At the tip of a drone's arm, this part joins the tube to the motor and carries the speed controller beneath. Datum: the motor's axis at the height of the tube's axis; x points outward, z up.

- Tube: octagonal, 22 wide, 30 high, bevels 6, corners rounded to a radius of 3.4. It arrives from −x and ends at x = −27.
- Motor plate: 3 mm thick, underside at z = 20. The motor's four M3 screws come from below on a 25 mm square; two more plate screws stand at x = −32, y = ±9.5.
- Speed controller: 44 long, 26 wide, 13 high, with one M3 thread in the middle of each long side. It hangs centred under the motor.
- Leads pass from the tube to the controller.
- Loads: 45 N of thrust upward, and 1.1 N m of motor torque.
- Rain; 360 a year.

Tube, plate and controller meet at different heights, so one milled piece of 6061-T6, anodised, ties them together.

A 14 mm long block takes the tube in a socket 12 mm deep. It is slit below and pinched by an M3 screw. A 16 × 22 mm opening in the socket's floor passes the leads.

From the block two rails run out under the plate, each 7 wide and 5 high, with the motor's screws through them. At their root the thrust gives 45 × 25 = 1,125 N mm, or 19 MPa without any help from the plate.

A hanger drops from each rail. The gap between them is 26.6 mm, so the 26 mm controller slides in. One side is screwed. On the other, a 5.8 mm hole takes the head of a screw in the controller as a dowel. A hole of 5.6 mm would be sure to pass only a plain head, 5.5 mm at most: a knurled M3 cap head may measure 5.68 mm, 0.08 mm too much. At 5.8 mm either head enters, and 1.6 mm of hanger is left beside the hole. Two ledges above stop it from tilting.

The part in build123d (millimetres):

```python
"""Motor bracket."""

from math import sqrt
from build123d import *

MOTOR_R = 650
M3 = 3
M3_CORE = 2.5
M3_CLEAR = 3.4
TAP_DEPTH, TAP_RUNOUT = 6, 0.9  # blind M3
LEAD_IN = 0.5
CORNER = 3.4  # inside corners of milled fittings
PLATE_GAP = 40
TUBE_W, TUBE_H, TUBE_BEVEL = 22, 30, 6
SOCKET_PLAY = 0.05  # a side, taken up by the pinch screw
CLAMP_RS = (160, 180, 205, 595)
PLATE_SCREW_Y = 9.5
SLEEVE_H = 35
WAY_W, WAY_H, WAY_CORNER = 16, 22, 5  # the cables' way through the motor bracket
PINCH_HALF = 6
PINCH_DROP = -25.5
PINCH_Z = -21.9
SLIT, SLIT_SAW_R, SLIT_Z = 1, 25, -33
BRACKET_X0, BRACKET_X1, BRACKET_HALF, BRACKET_SOCKET = -39, -25, 16, 12
RAIL_END, RAIL_IN, RAIL_T = 19, 9, 5
HANGER_HALF, HANGER_R, HANGER_Z = 5.5, 4.5, -1
PORT_D, PORT_Z = 2.5, 5
MOTOR_PITCH = 25
ESC_W = 26
ESC_H = 13
ESC_PLAY, ESC_DOWEL_HOLE, LEDGE_Z = 0.6, 5.8, HANGER_Z + ESC_H / 2 + 0.1  # the hole passes a knurled M3 head, 5.68 at most
LOW = (Align.CENTER, Align.CENTER, Align.MIN)
HIGH = (Align.CENTER, Align.CENTER, Align.MAX)


def grid(x_pitch, y_pitch, at=(0, 0)):
    return [(at[0] + a * x_pitch / 2, at[1] + b * y_pitch / 2) for a in (-1, 1) for b in (-1, 1)]


def mirrored(half):
    """A closed outline from its right half."""
    return [*half, *[(-u, v) for u, v in reversed(half)]]


def along_x(x):
    return Plane.YZ.offset(x)


def along_y(y):
    """A plane at y whose sketches read x, z, and whose normal is -y."""
    return Plane.XZ.offset(-y)


def octagon(w, h, bevel, corner=0):
    with BuildSketch(mode=Mode.PRIVATE) as s:
        Rectangle(w, h)
        chamfer(s.vertices(), bevel)
        if corner:
            fillet(s.vertices(), corner)
    return s.sketch


def tube_section(grow=0):
    return octagon(TUBE_W + 2 * grow, TUBE_H + 2 * grow, TUBE_BEVEL + grow * (2 - sqrt(2)), CORNER + grow)


def pinched_section(half, top, bevel_top, with_lug=True):
    """A sleeve's outline, with the lug for its pinch screw underneath."""
    low = -SLEEVE_H / 2
    upper = [(half, top - bevel_top), (half - bevel_top, top)] if bevel_top else [(half, top)]
    with BuildSketch(mode=Mode.PRIVATE) as s:
        Polygon(*mirrored([(PINCH_HALF, PINCH_DROP), (PINCH_HALF, low), (half, low + half - PINCH_HALF), *upper]), align=None)
        fillet([v for v in s.vertices() if abs(v.Y - low) < 0.01], CORNER)
        if not with_lug:
            with Locations((0, low)):
                Rectangle(2 * half, SLEEVE_H, align=(Align.CENTER, Align.MAX), mode=Mode.SUBTRACT)
    return s.sketch


def tube_socket(mouth, depth, way):
    """The room for a tube's end, with its lead-in; way is +1 if it runs from the mouth toward +x."""
    with BuildPart(mode=Mode.PRIVATE) as p:
        extrude(along_x(mouth) * tube_section(SOCKET_PLAY), way * depth)
        loft([along_x(mouth) * tube_section(SOCKET_PLAY + LEAD_IN), along_x(mouth + way * LEAD_IN) * tube_section(SOCKET_PLAY)], ruled=True)
    return p.part


def pinch_cut(at, half, saw_at):
    """A slit in the plane y = 0 and the M3 screw across it: clear on +y, tapped on -y."""
    with BuildPart(mode=Mode.PRIVATE) as p:
        with Locations(along_y(0) * Pos(*saw_at)):
            Cylinder(SLIT_SAW_R, SLIT)
        with Locations(along_y(0) * Pos(*at)):
            Cylinder(M3 / 2, half + 1, align=LOW)
            Cylinder(M3_CLEAR / 2, half + 1, align=HIGH)
    return p.part


def tapped(depth=TAP_DEPTH):
    """A blind M3 hole, from z = 0 down."""
    drilled = depth + TAP_RUNOUT
    with BuildPart(mode=Mode.PRIVATE) as p:
        with BuildSketch(Plane.XZ):
            Polygon((0, 0), (0, -drilled - 0.3 * M3_CORE), (M3_CORE / 2, -drilled), (M3_CORE / 2, -depth), (M3 / 2, -depth), (M3 / 2, 0), align=None)
        revolve(axis=Axis.Z)
    return p.part


MOTOR_HOLES = grid(MOTOR_PITCH, MOTOR_PITCH)
BRACKET_MID = (BRACKET_X0 + BRACKET_X1) / 2
MOTOR_PLATE_SCREWS = [(x, s * PLATE_SCREW_Y) for x in (CLAMP_RS[3] - MOTOR_R, BRACKET_MID) for s in (-1, 1)]

top, under = PLATE_GAP / 2, PLATE_GAP / 2 - RAIL_T
with BuildPart() as p:
    # rails under the motor plate, each with a hanger for the speed controller
    with BuildSketch(Plane.XZ) as side:
        Polygon((BRACKET_X1 - 1, top), (BRACKET_X1 - 1, 0), (BRACKET_X1, 0), (BRACKET_X1, under), (-HANGER_HALF, under), (-HANGER_R, HANGER_Z),
                (HANGER_R, HANGER_Z), (HANGER_HALF, under), (RAIL_END - 2, under), (RAIL_END, under + 2), (RAIL_END, top), align=None)
        fillet([v for v in side.vertices() if abs(v.Y - under) < 0.01 and v.X < 10], CORNER)
        with Locations((0, HANGER_Z)):
            Circle(HANGER_R)
            Circle(M3_CLEAR / 2, mode=Mode.SUBTRACT)
    extrude(amount=BRACKET_HALF, both=True)
    with Locations((0, -ESC_PLAY / 2, LEDGE_Z)):
        Box(24, ESC_W + ESC_PLAY, top, align=HIGH, mode=Mode.SUBTRACT)
    with Locations(along_y(0) * Pos(0, HANGER_Z)):
        Cylinder(ESC_DOWEL_HOLE / 2, BRACKET_HALF, align=LOW, mode=Mode.SUBTRACT)
    with BuildSketch():
        with Locations((BRACKET_X1, 0)):
            RectangleRounded(60, 2 * RAIL_IN, CORNER, align=(Align.MIN, Align.CENTER))
    extrude(amount=top, mode=Mode.SUBTRACT)
    extrude(along_x(BRACKET_X0) * pinched_section(BRACKET_HALF, top, 0), BRACKET_X1 - BRACKET_X0)
    add(tube_socket(BRACKET_X0, BRACKET_SOCKET, 1), mode=Mode.SUBTRACT)
    with BuildSketch(along_x(BRACKET_X0)):
        RectangleRounded(WAY_W, WAY_H, WAY_CORNER)
    extrude(amount=BRACKET_X1 - BRACKET_X0, mode=Mode.SUBTRACT)
    with Locations(*[along_y(0) * Pos(BRACKET_MID, s * PORT_Z) for s in (-1, 1)]):
        Cylinder(PORT_D / 2, 2 * BRACKET_HALF, mode=Mode.SUBTRACT)
    with Locations(*[(x, y, top) for x, y in MOTOR_HOLES]):
        Hole(M3_CLEAR / 2, depth=RAIL_T + 1)
    with Locations(*[(x, y, top) for x, y in MOTOR_PLATE_SCREWS[2:]]):
        add(tapped(), mode=Mode.SUBTRACT)
    add(pinch_cut((BRACKET_MID, PINCH_Z), PINCH_HALF, (BRACKET_MID, SLIT_Z)), mode=Mode.SUBTRACT)

result = p.part
```
